The middle of a three-jaw gripper has an open chamber with a greased wedge in it. It needs a lid that keeps out anything over 1 mm. Datum: centre of the body's top face, z up.

Jaws slide out at 90°, 210° and 330°. Their inner ends pass 0.3 below the top face and reach in to radius 9.5 when closed, 25.5 when open. The wedge's groove, 13.5 wide and open at the top, notches the middle of each end back to radius 16.5 when closed, 32.5 when open. From radius 33.5 outward, measured closed, each jaw steps up to z 1.7, and fingers lie flat on that level, so nothing may stand above it. The chamber's walls lie 26 from the centre at 30°, 150° and 270°.

Three countersunk M4 screws, heads 9 mm across and 2.5 high, go in at radius 31 at those same angles. The body's holes are countersunk to 7 mm at the top face. The lid carries no load but gets wiped and knocked. 300 a year.

Fingers pass at z 1.7, so the lid has to be thin and flat: 1.5 mm sheet leaves 0.2 mm. I choose stainless 304, which needs no coating that wiping could wear off. It is cut by laser, countersunk and tumbled.

The outline is a triangle whose long sides face the jaws at 32.5 mm. That stays 1 mm inside the step of a closed jaw and still overlaps an open jaw's end by 32.5 − 25.5 = 7 mm on both sides of its groove. At the groove itself the overlap is 32.5 − 32.5 = 0: the lid's edge stands right above the groove's back. Only the 0.3 mm between lid and jaw is open there, less than the 1 mm allowed, so the chamber stays covered over the whole stroke, but the long sides have no overlap to give away. The corners are cut off at 40 mm and rounded to R7, which leaves 4.5 mm of sheet outside the screw heads.

The heads are deeper than the sheet. The holes therefore taper from 9 mm to 7 mm, and the body's own countersink takes the rest of the cone.

CAD program (build123d, mm):

```python
"""Cover."""

from math import cos, radians, sin, tan
from build123d import *

JAW_ANGLES = (90, 210, 330)
FLAT_ANGLES = (30, 150, 270)
DRILL_POINT = 118
COVER_T = 1.5
COVER_LONG_R, COVER_SHORT_R, COVER_CORNER = 32.5, 40, 7
COVER_SCREW_R = 31
COVER_SINK_D = 9  # for ISO 10642 M4
COVER_HOLE_D = 7


def polar(r, angle, t=0):
    """The point r along a direction and t to its left."""
    a = radians(angle)
    return r * cos(a) - t * sin(a), r * sin(a) + t * cos(a)


def from_above(x, y, z):
    return Location((x, y, z))


def turned(profile):
    """The solid that a closed list of (radius, z) sweeps about z."""
    with BuildPart() as body:
        with BuildSketch(Plane.XZ):
            with BuildLine():
                Polyline(*profile, close=True)
            make_face()
        revolve(axis=Axis.Z)
    return body.part


def point_length(d):
    return d / 2 / tan(radians(DRILL_POINT / 2))


def hole(d, depth, lead=0, flat=False):
    """A hole down from z = 0, with a chamfer at its mouth and the drill's point or a flat floor."""
    mouth = [(d / 2 + lead, 0), (d / 2, -lead)] if lead else [(d / 2, 0)]
    return turned([(0, 0), *mouth, (d / 2, -depth), (0, -depth - (0 if flat else point_length(d)))])


def triangle(r, angles):
    """The triangle whose sides lie r from the centre and face these angles."""
    with BuildSketch() as plan:
        RegularPolygon(r, 3, major_radius=False, rotation=angles[0] + 60)
    return plan.sketch


def hexagon(flat_r, jaw_r):
    """Three sides that face the flats and three that face the jaws."""
    with BuildSketch() as plan:
        add(triangle(flat_r, FLAT_ANGLES))
        add(triangle(jaw_r, JAW_ANGLES), mode=Mode.INTERSECT)
    return plan.sketch


def cover_outline():
    """A triangle with cut and rounded corners."""
    with BuildSketch() as plan:
        add(hexagon(COVER_SHORT_R, COVER_LONG_R))
        fillet(plan.vertices(), COVER_CORNER)
    return plan.sketch


with BuildPart() as cover:
    extrude(cover_outline(), COVER_T)
    with Locations(*[from_above(*polar(COVER_SCREW_R, a), COVER_T) for a in FLAT_ANGLES]):
        add(hole(COVER_HOLE_D, COVER_T, (COVER_SINK_D - COVER_HOLE_D) / 2), mode=Mode.SUBTRACT)

result = cover.part
```
